A platform that rises 60 mm is kept upright by four 35 mm posts, and each post needs a housing for its two composite bushes (39 mm outside, 30 mm long); 480 housings a year. Heights count from the top face of the 15 mm plate it stands on, which has a 48 mm bore and four M6 threads on a 68 mm circle: the post's head comes down to 142 with 3 mm of rubber under it, a washer on the post's lower end must be stopped at −23 by the rubber on it, and a 2 mm sheet lid with a 51 mm hole is to be held at 120 to 122. Each post brings a tilting moment of up to 285 N m about that top face, and the place is dusty but dry.

A moment is best taken by bushes far apart, so they go to the two ends. The housing runs from −23 to 139 and so serves as the stop at both ends of travel. The bushes' centres are 132 mm apart, and 285 N m becomes 2.2 kN on the upper one.

It is turned from 6061-T6 bar. The second end is cut in soft jaws bored to the column, to keep both 39 mm seats in line. Between them the bore narrows to 36 mm, still clear of the post.

The column is 50 mm outside. At its foot, 114 mm below the upper bush's centre, the stress is about 246,000 / 8,970 = 27 MPa. An 84 mm flange, 10 mm thick, takes the four screws, and the pilot has 0.04 mm of play in the plate.

Two grooves, 47 mm in diameter, take circlips under and over the lid. They leave 4 mm of wall round the bush.

The model, in CadQuery:

```python
"""Guide housing."""

import cadquery as cq

SKIN = 2  # sheet of the cover, and the inner radius of its bends
HOUSING_Z = 330
UNDER_LID = HOUSING_Z - SKIN
PLATFORM_Z = 360
PAD = 10
RAIL_TOP = 183
STROKE = 60
LIFT_T = 15
LIFT_Z = RAIL_TOP + PAD
LIFT_TOP = LIFT_Z + LIFT_T
FLANGE_T = 10
POST_D = 35
POST_L = 238
POST_BUSH_D = 39
POST_BUSH_L = 30
POST_BUFFER_T = 3
POST_Z = PLATFORM_Z - POST_L
GUIDE_D, GUIDE_PILOT, GUIDE_FLANGE, GUIDE_PCD, GUIDE_H = 50, 48, 84, 68, 139
GUIDE_PILOT_L = LIFT_TOP - (POST_Z + POST_BUFFER_T + STROKE)  # the pilot is the upper stop; it stands out under the lift plate, where a sensor has room beside the raised washer
LID_GROOVES, LID_GROOVE = (UNDER_LID - 2.15, HOUSING_Z + 0.15), (47, 2.15)  # for circlips DIN 471 50 x 2, under and over the lid
CLEAR = {3: 3.4, 4: 4.5, 5: 5.5, 6: 6.6, 8: 9, 10: 11, 12: 13.5}


def turned(*profile):
    """Revolves a half section of (radius, z) about z."""
    return cq.Workplane("XZ").polyline(profile).close().revolve(360, (0, 0, 0), (0, 1, 0))


def flat_ring(outside, bore, t):
    return cq.Workplane("XY").circle(outside / 2).circle(bore / 2).extrude(t)


def piloted_flange(pilot, length, flange):
    """Half section from a pilot's chamfer to the top of its flange; the pilot has 0.04 of play."""
    r = pilot / 2 - 0.02
    return [(r - 1, -length), (r, 1 - length), (r, 0), (flange / 2, 0), (flange / 2, FLANGE_T)]


GUIDE_OUTSIDE = [*piloted_flange(GUIDE_PILOT, GUIDE_PILOT_L, GUIDE_FLANGE), (GUIDE_D / 2, FLANGE_T), (GUIDE_D / 2, GUIDE_H - 1), (GUIDE_D / 2 - 1, GUIDE_H)]

seat, bore = POST_BUSH_D / 2, POST_D / 2 + 0.5
housing = turned(
    *GUIDE_OUTSIDE, (seat + 0.5, GUIDE_H), (seat, GUIDE_H - 0.5), (seat, GUIDE_H - POST_BUSH_L), (bore, GUIDE_H - POST_BUSH_L),
    (bore, POST_BUSH_L - GUIDE_PILOT_L), (seat, POST_BUSH_L - GUIDE_PILOT_L), (seat, 0.5 - GUIDE_PILOT_L), (seat + 0.5, -GUIDE_PILOT_L),
)
for z in LID_GROOVES:
    housing = housing.cut(flat_ring(GUIDE_D + 2, *LID_GROOVE).translate((0, 0, z - LIFT_TOP)))
housing = housing.cut(
    cq.Workplane("XY").polarArray(GUIDE_PCD / 2, 45, 360, 4).circle(CLEAR[6] / 2).extrude(FLANGE_T)
)

result = housing
```
